Motor pinion, 20,000 a year. The motor is a size 130 with a 2 mm knurled shaft, 2.25 mm across the knurl's crests, that ends 9.5 mm in front of its face; z is measured from that face.

It drives two 30-tooth gears at once, one on each side, 10 mm from the shaft. They are module 0.5, 20°, profile shift −0.25, and lie at z 8 to 9.2. The ratio is 3:1.

When a motor fails, a pupil pulls it out with the pinion still on the shaft, and slides a new one in blind while the gears stay in the closed box. The only way through is the 6.05 mm bore that centres the motor's nose. The nose fills that bore up to z 1.6.

Speed is 9,000 rpm free; stall torque is 4.2 mN m. The gears are greased.

Three to one from 30 teeth leaves 10. So few teeth are thin at the root, so I shift the profile by +0.25, which also matches the gears' −0.25 and keeps the 10 mm centres.

That shift would make the pinion 6.25 mm across, too big for the way out. I trim the tips to 5.95 mm, and it passes the 6.05 mm bore.

It has to find two gears blind, so the last 0.8 mm of the teeth ends in a 45° cone. The pinion is 5 mm long and sits at z 5 to 10, which keeps full teeth up to z 9.2, where the gears end. The length also gives the 1.98 mm bore its grip on the knurl.

Strength is no issue: 4.2 mN m on a 2.5 mm radius is 1.7 N, about 10 MPa even if one gear takes it all. Moulded acetal suits the speed, and the gate is on the end facing the motor, where nothing runs.

CAD program (FreeCAD, mm):

```python
"""Pinion. Here z = 0 is its end facing the motor, 5 mm in front of the motor's face."""

from math import acos, cos, degrees, pi, radians, sin, tan

import FreeCAD as App
import Part
from FreeCAD import Vector

MODULE = 0.5
PRESSURE_ANGLE = 20
SHIFT = 0.25
BACKLASH = 0.1
PINION_TEETH = 10
PINION_L = 5
PINION_TIP_D = 5.95
PINION_POINT = 0.8
KNURL_PRESS = 0.02
LEAD_IN = 0.3
SHAFT_D = 2


def polar(length, angle):
    return Vector(length * cos(radians(angle)), length * sin(radians(angle)), 0)


def gear_sketch(teeth, shift, module=MODULE, tip_d=None):
    """Involute teeth with round roots, the first on the x axis."""
    pitch_r, pressure = module * teeth / 2, radians(PRESSURE_ANGLE)
    base_r, tip_r = pitch_r * cos(pressure), pitch_r + module * (1 + shift)
    foot_r, root_r = tip_r - 2 * module, tip_r - 2.25 * module
    tip_r = tip_d / 2 if tip_d else tip_r
    thickness = module * (pi / 2 + 2 * shift * tan(pressure)) - BACKLASH / 2

    def half_angle(r):
        a = acos(min(base_r / r, 1))
        return degrees(thickness / 2 / pitch_r + tan(pressure) - pressure - tan(a) + a)

    start = max(base_r, foot_r)
    radii = [start + (tip_r - start) * f for f in (0, 0.15, 0.4, 0.7, 1)]
    edges = []
    for k in range(teeth):
        middle, step = 360 * k / teeth, 360 / teeth
        for flank in (-1, 1):
            spline = Part.BSplineCurve()
            spline.interpolate([polar(r, middle + flank * half_angle(r)) for r in radii])
            edges.append(spline.toShape())
            if foot_r < start:
                ends = [polar(r, middle + flank * half_angle(r)) for r in (foot_r, start)]
                edges.append(Part.LineSegment(*ends).toShape())
        tip = [polar(tip_r, middle + f * half_angle(tip_r)) for f in (-1, 0, 1)]
        edges.append(Part.Arc(*tip).toShape())
        root = [
            polar(foot_r, middle + half_angle(foot_r)),
            polar(root_r, middle + step / 2),
            polar(foot_r, middle + step - half_angle(foot_r)),
        ]
        edges.append(Part.Arc(*root).toShape())
    return Part.Face(Part.Wire(Part.sortEdges(edges)[0]))


def gear_bore(shape, d, z0, z1):
    base = Vector(0, 0, z0)
    shape = shape.cut(Part.makeCylinder(d / 2, z1 - z0, base))
    return shape.cut(Part.makeCone(d / 2 + LEAD_IN, d / 2, LEAD_IN, base))


part = gear_sketch(PINION_TEETH, SHIFT, tip_d=PINION_TIP_D).extrude(Vector(0, 0, PINION_L))

# 45 degree point on the teeth; the cone's seam lies in a tooth gap
point_r = PINION_TIP_D / 2 - PINION_POINT
point = Part.makeCone(point_r + PINION_L, point_r, PINION_L)
point.rotate(Vector(0, 0, 0), Vector(0, 0, 1), 180 / PINION_TEETH)
part = part.common(point)

part = gear_bore(part, SHAFT_D - KNURL_PRESS, 0, PINION_L)

result = part
Part.show(result)
```
